Each leg of the stacker ends in a rocker: two load rollers, 80 in diameter and 70 wide, between a pair of side plates that swing on one pin. I need the side plate; 800 a year.

Datum is midway between the roller axles, at their height, 40 above the floor. The axles are 20 in diameter and sit 54 to either side. They stand still, and your plate must stop them turning or sliding: each has a groove 5.5 wide, turned down to 18, in the middle of your plate's thickness. The swing pin is 20 in diameter, 8 above the datum. The rocker tilts by 3 degrees each way.

A roller carries up to 3.6 kN, shared by the two plates. Sideways you have 11 mm between the rollers' spacers and the leg. The leg's tube ends 117 from the pin, and the fork passes 44 above the axles. Wet-mopped floors.

With 11 mm of room I take 10 mm S355 plate, which leaves 1 mm to the leg. It is laser-cut to 152 x 50 with rounded corners, and the three 20 mm holes are reamed, because axles and pin must fit closely. Zinc plating suits the damp floor. Some 8 µm of zinc on the wall would narrow a hole by 16 µm, and a close fit (20 H7/g6) may have only 7 µm of play, so the holes are reamed after plating and greased when the axles and the pin go in.

Each axle is held by an M5 set screw that comes down from the top edge into its groove. In a 10 mm edge that leaves 2.5 mm of steel on either side of the thread.

The plate is weakest across the pin's hole. There 1.8 kN × 54 mm = 97 N m gives about 31 MPa, and the pin presses on its hole with 3.6 kN/(20 × 10) = 18 MPa. So the fit and the set screws decide the thickness, and strength doesn't. The lower edge is 22 below the axles and 18 above the floor; at full tilt the ends drop by 4.

The part in CadQuery (millimetres):

```python
"""Rocker plate."""

import cadquery as cq

SIDES = (-1, 1)
ROCKER_Z = 48
ROCKER_T = 10
ROLLER_D = 80
ROLLER_STEP = 54
PIN_D = 20


def make_rocker_plate():
    end = ROLLER_STEP + 22
    plate = (
        cq.Workplane("XY")
        .center(0, 3)
        .rect(2 * end, 50)
        .extrude(ROCKER_T)
        .edges("|Z").edges("<Y").fillet(20)
        .edges("|Z").edges(">Y").fillet(16)
        .faces(">Z").workplane(origin=(0, 0, 0))
        .pushPoints([(s * ROLLER_STEP, 0) for s in SIDES] + [(0, ROCKER_Z - ROLLER_D / 2)])
        .hole(PIN_D)
    )
    # M5 for the axles' set screws
    screws = (
        cq.Workplane("XZ", origin=(0, 28, ROCKER_T / 2))
        .pushPoints([(s * ROLLER_STEP, 0) for s in SIDES])
        .circle(5 / 2)
        .extrude(28)
    )
    return plate.cut(screws)


result = make_rocker_plate()
```
